- Holds the bearing of a ball screw nut above a spline nut on the same shaft, in a robot's forearm.
- Datum: the shaft's axis; z = 0 on the forearm's seats; x points to the elbow.
- Bearing: 58 mm body, which hangs down through this part; 76 mm flange seated at z = 12; six M4 screws on a 67 mm circle.
- Forearm: M5 threads at (24, ±57.1) and (74, ±65.5). Its rounded nose leaves a radius of 56.2 mm about the shaft. A neighbouring plate starts at x = 86.
- A cover comes down beside it with rounded grooves, 11.5 mm in radius, at (53, ±68.2).
- Axial load up to 1,200 N, either way.
- The two nuts must line up without shims or hand fitting.
- Quantity: 400 a year.

Alignment decides this one. Dowels would fix the plate where the drilling put it, and any error against the spline nut would bind the shaft. So there are none: four 5.5 mm holes let the plate float by 0.25 mm round its M5 screws. The shaft is stroked, the nuts find their common line, and then the screws are tightened.

The bearing must stand square to the shaft, so its bore and seat are milled in one set-up, in aluminium 6061. The plate is 12 mm thick to put the flange at its height. It has a 58 mm bore and six M4 threads.

All four screws stand on the elbow's side of the shaft, so 1,200 N upward pulls each of the nearer two with about 1,200 × 74 / 50 / 2 = 890 N, still little for an M5.

The outline follows the forearm's nose with 0.7 mm to spare and ends at x = 82, clear of the next plate. Two notches of 15 mm radius leave 3.5 mm round the cover's grooves.

The model, in FreeCAD:

```python
"""Nut plate. No dowels: it floats in its screw holes until the quill has been stroked, which lines the two nuts up."""

import math
import FreeCAD as App
import Part
from FreeCAD import Vector

FOREARM = 450
CLEAR = {3: 3.4, 4: 4.5, 5: 5.5, 6: 6.6, 8: 9, 10: 11}
LEAD_IN = 0.5
NOSE_R, TAIL_X, TAIL_Y, TAIL_R, FLANK_R = 64, 45, 42, 35, 1400
COVER_SCREW_X = (-397, 44)
COVER_SCREW_IN = 10
DECK_IN = 8.5
DECK_R = 5
NUT_PLATE_T, NUT_PLATE_BACK, NUT_PLATE_NOTCH_R, NUT_SCREW_X, NUT_SCREW_IN = 12, 82, 15, (24, 74), 13  # x from the quill
NUT_RING_D = 58
NUT_PCD = 67
GROOVE_OUT = 3


def ring(pcd, count, start=0):
    """Points on a bolt circle."""
    return on_circle(pcd, [start + 360 * k / count for k in range(count)])


def on_circle(pcd, angles):
    return [(pcd / 2 * math.cos(math.radians(a)), pcd / 2 * math.sin(math.radians(a))) for a in angles]


def shifted(points, dx, dy=0):
    return [(x + dx, y + dy) for x, y in points]


def flank_centre():
    """Centre of the arc of the forearm's +y flank, which touches the nose and the tail corner."""
    nose, tail = Vector(-FOREARM, 0, 0), Vector(TAIL_X, TAIL_Y, 0)
    a, b, span = FLANK_R - NOSE_R, FLANK_R - TAIL_R, (tail - nose).Length
    along, way = (a * a - b * b + span * span) / (2 * span), (tail - nose).normalize()
    return nose + way * along + Vector(way.y, -way.x, 0) * math.sqrt(a * a - along * along)


def half_width(x):
    centre = flank_centre()
    return centre.y + math.sqrt(FLANK_R ** 2 - (x - centre.x) ** 2)


def by_flanks(xs, inset):
    """Pairs of points, so far inside the forearm's outline."""
    return [(x, s * round(half_width(x) - inset, 1)) for x in xs for s in (-1, 1)]


COVER_SCREWS = by_flanks(COVER_SCREW_X, COVER_SCREW_IN)
NUT_PLATE_SCREWS = shifted(by_flanks([x - FOREARM for x in NUT_SCREW_X], NUT_SCREW_IN), FOREARM)  # from the quill


def bores(points, d, depth):
    return [Part.makeCylinder(d / 2, depth, Vector(x, y, 0)) for x, y in points]


def plate_outline(back):
    """What fits between the forearm's walls, from the nose to x = back, with rounded back corners."""
    centre = flank_centre() + Vector(FOREARM, 0, 0)
    r = FLANK_R - DECK_IN
    corner_x = back - DECK_R
    corner = Vector(corner_x, centre.y + math.sqrt((r - DECK_R) ** 2 - (corner_x - centre.x) ** 2), 0)

    a = centre + (Vector(0, 0, 0) - centre).normalize() * r
    b = centre + (corner - centre).normalize() * r
    flank_mid = centre + ((a - centre) + (b - centre)).normalize() * r
    corner_mid = corner + ((b - corner).normalize() + Vector(1, 0, 0)).normalize() * DECK_R
    c = Vector(back, corner.y, 0)
    a2, flank_mid2, b2, corner_mid2, c2 = [Vector(p.x, -p.y, 0) for p in (a, flank_mid, b, corner_mid, c)]

    edges = [
        Part.Arc(a2, Vector(DECK_IN - NOSE_R, 0, 0), a).toShape(),
        Part.Arc(a, flank_mid, b).toShape(),
        Part.Arc(b, corner_mid, c).toShape(),
        Part.LineSegment(c, c2).toShape(),
        Part.Arc(c2, corner_mid2, b2).toShape(),
        Part.Arc(b2, flank_mid2, a2).toShape(),
    ]
    return Part.Face(Part.Wire(edges))


def notches():
    """Room round the cover's screws."""
    cutters = []
    for x, y in shifted(COVER_SCREWS[:2], FOREARM):
        centre = Vector(x, y + math.copysign(GROOVE_OUT, y), 0)
        notch = Part.makeCylinder(NUT_PLATE_NOTCH_R, NUT_PLATE_T, centre)
        notch.rotate(centre, Vector(0, 0, 1), math.copysign(90, y))  # seam outside the plate
        cutters.append(notch)
    return cutters


plate = plate_outline(NUT_PLATE_BACK).extrude(Vector(0, 0, NUT_PLATE_T))
for notch in notches():
    plate = plate.cut(notch)

holes = bores([(0, 0)], NUT_RING_D, NUT_PLATE_T)
holes.append(Part.makeCone(NUT_RING_D / 2 - 1, NUT_RING_D / 2 + LEAD_IN, 1 + LEAD_IN,
                           Vector(0, 0, NUT_PLATE_T - 1 - LEAD_IN)))
holes += bores(ring(NUT_PCD, 6), 4, NUT_PLATE_T)
holes += bores(NUT_PLATE_SCREWS, CLEAR[5], NUT_PLATE_T)
for hole in holes:
    plate = plate.cut(hole)

result = plate.removeSplitter()
Part.show(result)
```
